A tinted acrylic pane has to be held and sealed on the front wall of a rover's housing, with no screws through the pane. Please design what goes between them.

The pane is 240 x 68 x 2 mm. Measure from the middle of its lower edge. The wall behind it is flat, powder-coated aluminium with an opening from −100 to 100 mm across and 12 to 58 mm up, its corners rounded to 5 mm. A camera looks through this opening and hangs on the pane; pane and camera weigh about 52 g together. The opening must stay clear.

The rover works outdoors, in showers and sun, so allow for a temperature swing of 40 °C. Ten are needed a year.

The load is only 0.5 N, so sealing and thermal movement decide this part. Acrylic grows about 47 millionths per degree more than aluminium. Over 240 mm and 40 °C that is 0.45 mm, or 0.23 mm at each end. A rigid glue line would resist this and stress the pane. Double-sided foam tape 0.8 mm thick shears by the 0.23 mm and stays stuck.

I cut it as one closed frame, not four strips, because butt joints at the corners would leak. The outside is 238 x 66 mm, 1 mm inside the pane's edge all round, so that a slightly misplaced frame doesn't show. The inside follows the wall's opening with its 5 mm corners. That leaves bands 19 mm wide at the ends, 11 mm below and 9 mm above, about 65 cm² of adhesive. It comes off the cutter on its liners, ready to place.

The part in CadQuery (millimetres):

```python
"""Nose tape. Double-sided foam tape that holds and seals the pane.

The origin lies 55 mm below the middle of the pane's lower edge, on the wall's face; y points up, and the pane lies toward -z."""

import cadquery as cq

PANE_W = 240
PANE_H = 68
PANE_Z = 55
WINDOW, TAPE_T = (-100, 100, PANE_Z + 12, PANE_Z + PANE_H - 10), 0.8  # the wall's opening behind the pane, and the tape's thickness


def span(x0, x1, y0, y1, radius):
    """A rounded plate between two corners, as thick as the tape."""
    return (
        cq.Workplane("XY", origin=((x0 + x1) / 2, (y0 + y1) / 2, 0))
        .rect(abs(x1 - x0), abs(y1 - y0))
        .extrude(-TAPE_T)
        .edges("|Z")
        .fillet(radius)
    )


tape = span(1 - PANE_W / 2, PANE_W / 2 - 1, PANE_Z + 1, PANE_Z + PANE_H - 1, radius=1)
tape = tape.cut(span(*WINDOW, radius=5))

result = tape
```
